Sixty cabinets a year need a top that keeps cardboard dust out and lets a robot arm be bolted through it. The cabinet is 390 mm wide and runs from y = 20 to 1,195, with 12 mm round corners; its side rails have slots for M5 nuts at x = ±170, and flush with them lies a steel load plate, centred on the arm's axis at x = 0, y = 806. A 300 mm steel ring stands above it there, drawn down by six M12 screws on a 210 mm circle, the first on the x axis, and passing 840 Nm; four M8 screws go down into posts at x = ±115, 140 mm before and behind the axis, a bush for cables, pressed into the load plate and 59 mm across where it stands up from it, fills the middle, and an M6 earth stud is needed.

The arm's moment should not bend this sheet, so I let it lie squeezed between ring and load plate and carry only pressure. That leaves a cover 390 x 1,175 mm with the cabinet's 12 mm corners.

Its thickness comes from the screws at the edge. An M5 countersink, sunk 0.3 mm, is 3.2 mm deep and would break through a 2.28 mm panel sheet. In 4.76 mm it leaves about 1.6 mm under the cone, and the edge stays flat for wiping. Six such screws, at y = 215, 680 and 1,090, hold the sheet to the rails.

The M12 screws pass 14 mm holes and the M8 screws 9 mm ones, so the threads below place the arm and not the sheet. 5052 is laser-cut, its edges are broken on the router and the countersinks drilled in a jig. Anodising leaves a bare patch at the earth stud's 6 mm hole.

CAD program (build123d, mm):

```python
"""Deck."""

import math
from dataclasses import dataclass
from types import SimpleNamespace as Sizes
from build123d import *

CLEAR = {3: 3.4, 4: 4.5, 5: 5.5, 6: 6.6, 8: 9.0, 10: 11.0, 12: 13.5}
COUNTERBORE = {3: 6.5, 4: 8.0, 5: 10.0, 6: 11.0, 8: 14.5, 10: 18.0, 12: 20.0}
SUNK = 0.3  # a countersunk head lies so far under its face
DECK = 4.76
POST = 50
POST_CORNER = 12
HALF_W = 195
Y_FRONT = 20
Y_BACK = 1195
X_POST = HALF_W - POST / 2
Y_ARM = 806
PEDESTAL = [(x, y) for x in (-115, 115) for y in (-140, 140)]  # about the arm's axis
DECK_SCREWS = [(x, y) for x in (-X_POST, X_POST) for y in (215, 680, 1090)]
CABLE_WAY = 60
STUD = Sizes(d=6, length=15, lug=2)  # a clinch stud, flush outside, for each sheet's earth lead
STUDS = {"Front panel": (-120, 300), "Hatch": (-95, -20), "Side panel": (1080, 330), "Side cover": (115, 340), "Door": (115, 340), "Deck": (-130, 1080)}  # on each sheet as it is drawn
FOOT = Sizes(d=250, flange=16, circle=210, ribs=6, rib_top=100, rib=13, wall=7, dowels=(15, 195))
UP, DOWN = Vector(0, 0, 1), Vector(0, 0, -1)


@dataclass
class Bore:
    """One hole: where it starts, its way in, the drill and its depth, and what follows the drill."""
    at: Vector
    along: Vector
    d: float
    depth: float
    through: bool = True
    tap: float = 0
    tap_depth: float = 0
    sink: float = 0
    counterbore: tuple = ()
    ream: bool = False
    point: float = 140


def clearance(at, along, size, depth, sunk=False, recess=0):
    """For a screw of that size, with a countersink or a counterbore so deep."""
    return Bore(Vector(at), Vector(along), CLEAR[size], depth, sink=2.24 * size + 2 * SUNK if sunk else 0, counterbore=(COUNTERBORE[size], recess) if recess else ())


def pilot_drill(d):
    """The drill that goes before a reamer."""
    return round(d - 0.2, 1) if d < 13 else round(d) - 0.5


def polar(r, angle, z=0):
    return Vector(r * math.cos(math.radians(angle)), r * math.sin(math.radians(angle)), z)


def bolt_circle(d, count, z, start=0):
    return [polar(d / 2, start + 360 * k / count, z) for k in range(count)]


def outline(points, plane=Plane.XY):
    """A closed polygon as a face on that plane."""
    corners = [p for p, q in zip(points, [*points[1:], points[0]]) if math.dist(p, q) > 1e-9]
    twice_area = sum(p[0] * q[1] - q[0] * p[1] for p, q in zip(corners, [*corners[1:], corners[0]]))
    return plane * Face(Wire.make_polygon(corners if twice_area > 0 else corners[::-1]))


def half_section(profile):
    """(diameter, z) corners as the face that is revolved about Z."""
    return outline([(d / 2, z) for d, z in profile], Plane.XZ)


def drill(bores):
    """Cuts those holes in the part that is being built."""
    tools = []
    for b in bores:
        side = [(b.d, b.depth), (0, b.depth + (0 if b.through else b.d / 2 / math.tan(math.radians(b.point / 2))))]
        if b.tap:
            side = [(b.tap, 0), (b.tap, b.tap_depth), *([(0, b.depth)] if b.through else [(b.d, b.tap_depth), *side])]
        elif b.ream and not b.through:
            pilot = pilot_drill(b.d)
            side = [(b.d, 0), (b.d, b.depth), (pilot, b.depth), (pilot, b.depth + 0.5), (0, side[1][1] + 0.5)]
        elif b.sink:
            side = [(b.sink + 1.5, -2), (b.sink + 1.5, -0.75), (b.d, (b.sink - b.d) / 2), *side]
        elif b.counterbore:
            side = [(b.counterbore[0], 0), b.counterbore, (b.d, b.counterbore[1]), *side]
        else:
            side = [(b.d, 0), *side]
        tools.append(Plane(b.at, z_dir=b.along) * Solid.revolve(half_section([(0, side[0][1]), *side]), 360, Axis.Z))
    if tools:
        add(tools, mode=Mode.SUBTRACT)


def both(size):
    return (-size / 2, size / 2)


def sheet_face(x, y, corner=3, holes=(), windows=()):
    """A rectangular blank between those bounds with round holes (x, y, d) and windows (x, y, width, height)."""
    with BuildSketch() as blank:
        with Locations((sum(x) / 2, sum(y) / 2)):
            RectangleRounded(x[1] - x[0], y[1] - y[0], corner)
        for u, v, d in holes:
            with Locations((u, v)):
                Circle(d / 2, mode=Mode.SUBTRACT)
        for u, v, width, height in windows:
            with Locations((u, v)):
                RectangleRounded(width, height, 3, mode=Mode.SUBTRACT)
    return blank.face()


def stud_hole(sheet):
    return (*STUDS[sheet], STUD.d)


def deck_face():
    holes = [(0, Y_ARM, CABLE_WAY), *((x, Y_ARM + y, CLEAR[8]) for x, y in PEDESTAL), *((p.X, Y_ARM + p.Y, 14) for p in bolt_circle(FOOT.circle, 6, 0)), stud_hole("Deck")]
    return sheet_face(both(2 * HALF_W), (Y_FRONT, Y_BACK), POST_CORNER, holes)


def deck_holes():
    return [clearance((x, y, DECK), DOWN, 5, DECK, sunk=True) for x, y in DECK_SCREWS]


face = deck_face()
thickness = DECK
bores = deck_holes()

with BuildPart() as piece:
    extrude(face, thickness, dir=UP)
    drill(bores)

result = piece.part
```
